This shield closes the top and sides of a press's 700 × 1000 mm heating plate, which runs at up to 260 °C under felt and wiring. From the centre of the plate's working face, x along the 700 mm, its top rests 76.5 mm up on 37 mm washers at (±116, ±204) and is pressed there with 1.25 kN each. Its ends rest at the same height on 17.5 mm screw heads at (±116, ±478), which keep them off the wires. Sleeves of 16 mm stand at (±116, ±204) and at (±116, 0); the middle pair locates it, while heat shifts the others by up to 1.7 mm. A 35 mm bearing passes at the centre and 22 mm nuts at (0, ±122). An M25 conduit fitting sits at (−280, 105) and an M5 earth screw at (−200, 40). Terminals at y = 446, out to x = ±319, and sensors at y = 360 must be reached through a 684 × 190 mm hatch centred at y = 393, held by 3.5 mm tapping screws at x = −250, 20 and 250, y = 308 and 478. Yearly need: 300.

A hot plate with live terminals needs a stiff, earthed shell that lets heat out. I fold it from one piece of 1.5 mm DC01 sheet, laser cut and powder coated.

The flat top is 690 × 1020 mm, enough for the hatch. Each side slopes down at 60° and ends in a 30 mm upright skirt. The slopes and skirts stiffen the edges, and the skirt stops about 4 mm above the working face, clear of the work. Overall it is 745 × 1075 mm, which leaves over 20 mm between the skirt and the plate. The plate is 50 mm high, and along its 1000 mm sides the slope passes about 11 mm from its top edge.

The slopes carry 86 slots of 30 × 3 mm to let the heat out. They stop 7 mm short of each bend. Small reliefs at the corners keep the folds from tearing.

One sleeve gets a close 16.5 mm hole and its partner a slot, so the cover is located but not strained. The outer four get 20 mm holes, with 2 mm of play all round. The hatch opening is 660 × 146 mm, which clears the outermost terminals and leaves a rim for the screws.

The model, in CadQuery:

```python
"""Cover. About the underside of its top."""

from math import cos, radians, sin
import cadquery as cq

BOSS_X = 116
BOSS_PITCH = 204
COVER_D = 745
COVER_W = 1075
COVER_T = 1.5
COVER_R = 4
BEVEL, BEVEL_L, SKIRT, CORNER_GAP, RELIEF = 60, 44, 30, 0.2, 1
VENT_L, VENT_W, VENT_PITCH, VENTS = 30, 3, 38, (26, 17)
COVER_FLAT = [size / 2 - COVER_R - COVER_T - BEVEL_L * cos(radians(BEVEL)) for size in (COVER_D, COVER_W)]
HARNESS_AT = (-280, 105)
EARTH_COVER = (-200, 40)
GLAND_HOLE = 25.3
HATCH_Y = 393
HATCH_CUT = (660, 146)
HATCH_SCREWS = [(x, y) for x in (-250, 20, 250) for y in (-85, 85)]
FLOAT_HOLE = 20
LOCATING_HOLE = 16.5
GUIDE_Y = 122
STUDS = [(x, k * BOSS_PITCH) for x in (-BOSS_X, BOSS_X) for k in (-1, 0, 1)]
OUTER_STUDS, MIDDLE_STUDS = [at for at in STUDS if at[1]], [at for at in STUDS if not at[1]]
SIDES = (-1, 1)


def float_holes(body):
    """A close hole and a slot locate the platen; the four outer holes are wide."""
    return (
        body.pushPoints(MIDDLE_STUDS[:1]).circle(LOCATING_HOLE / 2).cutBlind(COVER_T)
        .pushPoints(MIDDLE_STUDS[1:]).slot2D(FLOAT_HOLE, LOCATING_HOLE).cutBlind(COVER_T)
        .pushPoints(OUTER_STUDS).circle(FLOAT_HOLE / 2).cutBlind(COVER_T)
    )


COVER_HOLES = [(0, 0, 46), *[(0, s * GUIDE_Y, 30) for s in SIDES], (*HARNESS_AT, GLAND_HOLE), (*EARTH_COVER, 5.5),
               *[(x, HATCH_Y + y, 2.7) for x, y in HATCH_SCREWS]]


def bevel_flat(half, vents):
    """The slotted bevel laid flat, x down the slope; it widens to meet its neighbours at the corners."""
    far = half + COVER_R * sin(radians(BEVEL)) + BEVEL_L * cos(radians(BEVEL)) - CORNER_GAP
    edge = [(0, half - RELIEF), (RELIEF, half - RELIEF), (2 * RELIEF, far - (BEVEL_L - 3 * RELIEF) * cos(radians(BEVEL)) - RELIEF), (BEVEL_L, far)]
    bevel = (
        cq.Workplane("XY")
        .polyline([(x, -y) for x, y in edge] + edge[::-1]).close()
        .center(BEVEL_L / 2, 0)
        .rarray(1, VENT_PITCH, 1, vents).slot2D(VENT_L, VENT_W)
        .extrude(COVER_T)
    )
    return bevel, far


def fold(wide, angle, flat):
    """A bend down from x = 0, with the flat piece carried on beyond it."""
    bend = (
        cq.Workplane("YZ")
        .moveTo(0, COVER_T / 2).rect(2 * wide, COVER_T)
        .revolve(angle, (0, -COVER_R), (1, -COVER_R))
    )
    return bend.union(flat.rotate((0, 0, -COVER_R), (0, 1, -COVER_R), angle))


def cover_side(half, vents):
    bevel, far = bevel_flat(half, vents)
    skirt = cq.Workplane("XY").box(SKIRT, 2 * far, COVER_T, centered=(False, True, False))
    lower = fold(far, 90 - BEVEL, skirt).translate((BEVEL_L, 0, 0))
    return fold(half - RELIEF, BEVEL, bevel.union(lower))


def cover_top():
    """With a bend relief at each corner."""
    a, b = COVER_FLAT
    body = (
        cq.Workplane("XY")
        .rect(2 * a, 2 * b).extrude(COVER_T)
        .rarray(2 * a, 2 * b, 2, 2).rect(2 * RELIEF, 2 * RELIEF).cutBlind(COVER_T)
    )
    body = float_holes(body)
    for x, y, d in COVER_HOLES:
        body = body.moveTo(x, y).circle(d / 2).cutBlind(COVER_T)
    hatch = (
        cq.Workplane("XY", origin=(0, HATCH_Y, 0))
        .rect(*HATCH_CUT).extrude(COVER_T)
        .edges("|Z").fillet(10)
    )
    return body.cut(hatch)


a, b = COVER_FLAT
front = cover_side(b, VENTS[0]).translate((a, 0, 0))
flank = cover_side(a, VENTS[1]).translate((b, 0, 0))
cover = cover_top()
for side, angle in ((front, 0), (front, 180), (flank, 90), (flank, 270)):
    cover = cover.union(side.rotate((0, 0, 0), (0, 0, 1), angle))

result = cover
```
